Inside a battery module, links at up to 634 V to earth lie as close as 6 mm below a flat earthed steel lid, where 8 mm of air or solid insulation is required, and a hand may press the lid down with 200 N. From the middle of the tower's footprint, the live links and tabs cover x −232 to 209.5 and y −142 to 166; the tabs at the right end, beyond x 160, lie 9.5 mm below the lid. An insulator on the lid's underside must stay clear of the case's rims at y −169 and 183, of a ledge at x −268 and of a connector housing that floats as far as x 217.5, must not feed a fire, and is needed 22,000 times a year.

Six millimetres of air is less than the 8 mm required, so solid insulation has to make up for it. A flat film does that in the least height: 0.5 mm leaves 5.5 mm of air, and if the lid is pressed down it brings plastic to the links, not steel.

I choose flame retardant polycarbonate. At about 15 kV/mm it withstands 0.5 × 15 = 7.5 kV, against 634 V. It is cut on a steel-rule die and glued to the lid.

It is a plain rectangle of 471 × 332 mm with 5 mm corners, without holes or folds. It reaches past the live metal by 23 mm at the left, 8 mm at the front and 16 mm at the rear. At the right it is only 6.5 mm, but there the tabs have 9.5 mm of air anyway. That edge stays 1.5 mm from the connector housing, and the rear edge 1 mm from the rim.

The part in FreeCAD (millimetres):

```python
"""Lid liner."""

import FreeCAD as App
import Part
from FreeCAD import Vector

DEPTH = 390
Y_OUT = DEPTH / 2
RIM_W = 12
CELL_T = 50
CELLS = 8
FILM_T = 0.5
CELL_GAP = 2
CELL_PITCH = CELL_T + CELL_GAP
ROW_HALF = (CELLS * CELL_PITCH - CELL_GAP) / 2
BLOCK_X = -36
SEAT_X = ROW_HALF + 29

u0, u1 = BLOCK_X - ROW_HALF - 12, BLOCK_X + SEAT_X + 16
v0, v1 = -150, Y_OUT - RIM_W - 1

liner = Part.makeBox(u1 - u0, v1 - v0, FILM_T, Vector(u0, v0, 0))
corners = [e for e in liner.Edges if abs(e.Vertexes[0].Z - e.Vertexes[-1].Z) > FILM_T / 2]
liner = liner.makeFillet(5, corners)

result = liner
Part.show(result)
```
